When a drone is packed, each folded arm should stay against its leg, and this part holds it there. The leg is an 8 mm rod with a 2.5 mm cross hole, square to the plane in which the arm swings. The arm's 25 mm tube arrives from outside; its axis then lies 25 mm from the leg's axis, 1.5° off parallel. On the side away from the leg, the tube carries a lead grommet 17 mm across, which must stay free. The arm weighs about 0.32 kg. It should click in and pull out with one hand, at less than 20 N, for the life of the aircraft. Make 400 a year for outdoor use.

A snap fit needs a springy material, and the shape joins a collar, a curved clip and ball tips, so I sinter it in PA12.

The clip is a C with a 25.1 mm seat, cut along the tube's own 1.5° slope so that the tube lies flat in it. Its prongs are 5 mm thick and 5.5 mm high, and end in 7.5 mm balls that guide the tube in and don't scratch it. The balls leave a mouth of 23.4 mm, so each prong springs 0.8 mm aside. I estimate 11 N for that, to be tested. The mouth faces away from the leg and passes the 17 mm grommet with about 3 mm on each side.

A 9 mm web joins the clip to a collar 13 mm across and 12 mm long. Its 8.3 mm bore leaves room for adhesive, and a 2.5 mm cross hole takes a spring pin that keeps the hook facing the arm.

The part in OpenSCAD (millimetres):

```openscad
// Leg hook. The leg runs along z; the folded arm's tube snaps past the ball tips of the two prongs on +x.

$fn = 96;
eps = 0.01;

ROLL_PIN_D = 2.5;
FLOOR_Z = 216;
PIVOT_X = 138;
PIVOT_Z = 223;
FOLD = 69;  // until the tube lies in the leg's hook
DIHEDRAL = 2.5;
AXIS_Z = 11.5;
TUBE_D = 25;
LEG_D = 8;
LEG_SPLAY = 25;
LEG_X = 121.5;
HOOK_DOWN = 171;
HOOK_T = 5.5;
HOOK_COLLAR_D = 13;
HOOK_COLLAR_L = 12;
HOOK_WALL = 5;
HOOK_TIP_D = 7.5;
HOOK_BORE = LEG_D + 0.3;
HOOK_WEB = 9;
HOOK_SEAT = TUBE_D + 0.1;
HOOK_MOUTH = 23.4;  // each prong springs 0.8 aside, and the tube snaps in and out with about 11 N

// the folded tube, from the hook
fold_angle = FOLD - DIHEDRAL;
tube_tilt = fold_angle + LEG_SPLAY - 90;
tube_dx = PIVOT_X + AXIS_Z * sin(fold_angle) - LEG_X;
tube_dz = PIVOT_Z + AXIS_Z * cos(fold_angle) - FLOOR_Z;
tube_x = tube_dx * cos(LEG_SPLAY) + tube_dz * sin(LEG_SPLAY);
tube_z = HOOK_DOWN - tube_dx * sin(LEG_SPLAY) + tube_dz * cos(LEG_SPLAY);
HOOK_X = tube_x - tube_z * tan(tube_tilt);  // where the tube's axis crosses z = 0

r = HOOK_SEAT / 2;
tip_r = (HOOK_SEAT + HOOK_TIP_D) / 2 + 0.1;
tip_angle = asin((HOOK_MOUTH + HOOK_TIP_D) / 2 / tip_r);

// Part of a ring, between two angles.
module sector(inner, outer, start, end, height) {
    rotate([0, 0, start])
        rotate_extrude(angle = end - start)
            translate([inner, -height / 2])
                square([outer - inner, height]);
}

// The prongs and the web, with the seat of the tilted tube.
module prongs() {
    difference() {
        union() {
            translate([HOOK_X, 0, 0])
                sector(r - 1, r + HOOK_WALL, tip_angle, 360 - tip_angle, HOOK_T);
            translate([0, -HOOK_WEB / 2, -HOOK_T / 2])
                cube([HOOK_X, HOOK_WEB, HOOK_T]);
        }
        translate([HOOK_X, 0, 0])
            rotate([0, tube_tilt, 0])
                cylinder(r = r, h = 2 * HOOK_T, center = true);
    }
}

module tips() {
    for (angle = [tip_angle, -tip_angle])
        translate([HOOK_X + tip_r * cos(angle), tip_r * sin(angle), 0])
            sphere(d = HOOK_TIP_D);
}

module collar() {
    rotate_extrude()
        intersection() {
            offset(r = 1.5) offset(delta = -1.5)
                square([HOOK_COLLAR_D, HOOK_COLLAR_L], center = true);
            translate([0, -HOOK_COLLAR_L])
                square([HOOK_COLLAR_D, 2 * HOOK_COLLAR_L]);
        }
}

module hook() {
    difference() {
        union() {
            prongs();
            tips();
            collar();
        }
        cylinder(d = HOOK_BORE, h = HOOK_COLLAR_L + 2 * eps, center = true);
        rotate([90, 0, 0])
            cylinder(d = ROLL_PIN_D, h = 2 * HOOK_COLLAR_D, center = true);
    }
}

hook();
```
